On the front of a silver body-worn sensor pod, an orange accent surrounds the status window. It sits in a recess 0.5 mm deep in the flat painted face, with corners (x,y,radius) at (-6.2,-79.2,1.2), (5,-72.1,6.2), (3.7,7,0.8) and (-6.2,-0.3,9.2), in mm from the pod's origin. The window, 38 x 3.4 mm with round ends and long in y, comes up flush with the face at (-0.6,-27). Hands, sweat and clothing rub over it, and it carries no load. We need 2,000 a year.

Nothing here needs depth or strength, only a lasting colour and a flush surface. Orange polycarbonate film has its colour throughout, so rubbing does not expose another one. With adhesive on its back it needs no clips through the case wall.

The film and its adhesive are together 0.5 mm thick, equal to the recess, so no raised edge catches on clothing: 0.375 mm of film and 0.125 mm of adhesive. Film of the full 0.5 mm would stand proud by the thickness of the adhesive. A steel-rule die cuts the outline and the slot together, which keeps the slot true to the edges. The outline is 0.2 mm smaller than the recess all round.

The slot is 38.4 by 3.8 mm, 0.2 mm clear of the window on each side. The narrowest strip beside it is about 2.5 mm, which the die can cut and an assembler can lay straight.

The model, in build123d:

```python
"""Trim."""

import math
from build123d import *

TRIM = [(-6, -78.8, 1), (4.8, -72, 6), (3.5, 6.6, 0.6), (-6, -0.4, 9)]
TRIM_T = 0.5  # film and adhesive together
TRIM_PLAY = 0.2
WINDOW_AT = (-0.6, -27)
WINDOW_L, WINDOW_W = 38, 3.4


def arcs(corners):
    """Start, middle and end of the arc at each corner."""
    points = [Vector(x, y) for x, y, _ in corners]
    found = []
    for k, point in enumerate(points):
        back, on = (points[k - 1] - point).normalized(), (points[(k + 1) % len(points)] - point).normalized()
        half, r = math.radians(back.get_angle(on)) / 2, corners[k][2]
        found.append((point + back * (r / math.tan(half)), point + (back + on).normalized() * (r / math.sin(half) - r), point + on * (r / math.tan(half))))
    return found


def outline(corners, z=0):
    """A sketch of straight sides and round corners at height z."""
    bends = arcs(corners)
    with BuildSketch(Plane.XY.offset(z)) as sketch:
        with BuildLine():
            for bend, following in zip(bends, bends[1:] + bends[:1]):
                ThreePointArc(*bend)
                Line(bend[2], following[0])
        make_face()
    return sketch.sketch


with BuildPart() as trim:
    extrude(outline(TRIM), amount=TRIM_T)
    with BuildSketch():
        with Locations(WINDOW_AT):
            SlotOverall(WINDOW_L + 2 * TRIM_PLAY, WINDOW_W + 2 * TRIM_PLAY, rotation=90)
    extrude(amount=TRIM_T, mode=Mode.SUBTRACT)

result = trim.part
```
